A robot's 7 kg battery slides from the rear into a tunnel under the chassis. One removable part must keep it there.

- Two upright steel tabs stand beside the tunnel's mouth, with M4 nuts 172 mm apart, 52 mm below the chassis plate.
- The battery's end face lies 4 mm ahead of the tabs' rear faces. A foam pad, 130 x 20 x 6 mm, goes between battery and part and must be squeezed to 4 mm.
- The battery's plug sticks out of the same face, 11 to 25 mm below the plate, and must stay free.
- The battery may push with 206 N (3 g) over the pad's length.
- A technician takes the part off with one hex key, robot on the floor.
- 300 a year.

This is a small beam on two screws. With 206 N spread over the 130 mm pad, the middle sees 103 x (86 - 32.5) = 5,500 N mm. A flat strip 40 mm wide and 2 mm thick has only 27 mm³ and would reach 207 MPa, where soft DC01 may already yield.

Folding both long edges up to 12 mm makes a channel with about 147 mm³, and the stress drops to 38 MPa. It costs two bends on the press brake and no tool.

The flanges point away from the battery, so the flat back lies on the tabs and carries the pad. The channel is 190 mm long and 40 mm high. Centred on the screws, its top edge is 32 mm below the plate, 7 mm clear of the plug. Two 4.5 mm holes take the M4 screws.

The part in FreeCAD (millimetres):

```python
"""Battery strap. A channel across the tunnel's mouth; its foam pad presses the battery against a lip at the tunnel's front end.

Drawn lying on its flat back, at z = 0, with the origin midway between the screws: x runs across the robot, y up and z to the rear.
STRAP_Z is the screws' height above the floor, which is 52 mm below the chassis plate.
"""

import FreeCAD as App
import Part
from FreeCAD import Vector

CLEAR = {3: 3.4, 4: 4.5, 5: 5.5, 6: 6.6, 8: 9, 12: 13}  # ISO 273 clearance holes
BRACKET_T = 2  # all small steel brackets
TRAY_W = 190
TRAY_SCREW = (112, 86)
STRAP_H, STRAP_FLANGE, STRAP_Z = 40, 12, 72


def pair(x, y):
    return [(x, -y), (x, y)]


STRAP_SCREWS = [(y, STRAP_Z) for _, y in pair(*TRAY_SCREW)]


def rounded_bar(half_width, bottom, radius):
    """A bar along x, STRAP_FLANGE high, with its two long bottom edges rounded."""
    bar = Part.makeBox(TRAY_W, 2 * half_width, STRAP_FLANGE, Vector(-TRAY_W / 2, -half_width, bottom))
    edges = [e for e in bar.Edges if e.BoundBox.XLength > TRAY_W - 1 and e.CenterOfMass.z < bottom + 0.01]
    return bar.makeFillet(radius, edges)


edge = STRAP_H / 2
outside = rounded_bar(edge, 0, 2 * BRACKET_T)
inside = rounded_bar(edge - BRACKET_T, BRACKET_T, BRACKET_T)
strap = outside.cut(inside)

holes = [Part.makeCylinder(CLEAR[4] / 2, 3 * BRACKET_T, Vector(y, 0, -BRACKET_T)) for y, _ in STRAP_SCREWS]

result = strap.cut(holes).removeSplitter()
Part.show(result)
```
